- Keeps a turbine rotor's hub and a ball bearing apart on the drive shaft of a pool cleaner.
- Datum: the end face of the rotor's hub, which is 19 across.
- The bearing's near face lies 12.35 from it. Its inner race is 12.7 in bore and 17.5 outside; its outer race stands still.
- The shaft is 13 across, and steps down to 12.7 just before the bearing.
- It turns with the shaft at 360 rpm. The end load is light, and the rotor has its own drive pin.
- Flooded with chlorinated water that carries fine sand.
- Needed: 20,000 a year.

This is a plain sleeve with a light end load, so a mould isn't worth its cost. I saw it from extruded PVC tube, which doesn't corrode.

The tube is 17 mm outside, just under the inner race's 17.5, so the sleeve can't rub on the standing outer race. A wall of 1.8 mm leaves a bore of 13.4, which slides over the 13 mm shaft with 0.4 mm of play.

The length is 11.95 mm. That is 0.4 less than the gap, so a long cut or a thick hub doesn't load the bearing sideways when the shaft is put together. The price is that the parts can shift by that 0.4 mm. The ends are cut square and deburred inside and out, because a burr from the saw could catch on the shaft or break off into the bearing. They need nothing more.

The part in CadQuery (millimetres):

```python
"""Short spacer."""

import cadquery as cq

BEARING_W = 6.35
ROTOR_HUB_FROM = -45
SPACER_D, SPACER_WALL, SPACER_PLAY = 17, 1.8, 0.4
CARRIER_Y = 61
CARRIER_W = 11
CARRIER_LIP = 2.8
SHAFT_BEARING_Y = CARRIER_Y + CARRIER_W / 2 - CARRIER_LIP - BEARING_W
SHORT_SPACER_L = SHAFT_BEARING_Y + ROTOR_HUB_FROM - SPACER_PLAY
outside = SPACER_D
bore = SPACER_D - 2 * SPACER_WALL
length = SHORT_SPACER_L

result = cq.Workplane("XY").circle(outside / 2).circle(bore / 2).extrude(length)
```
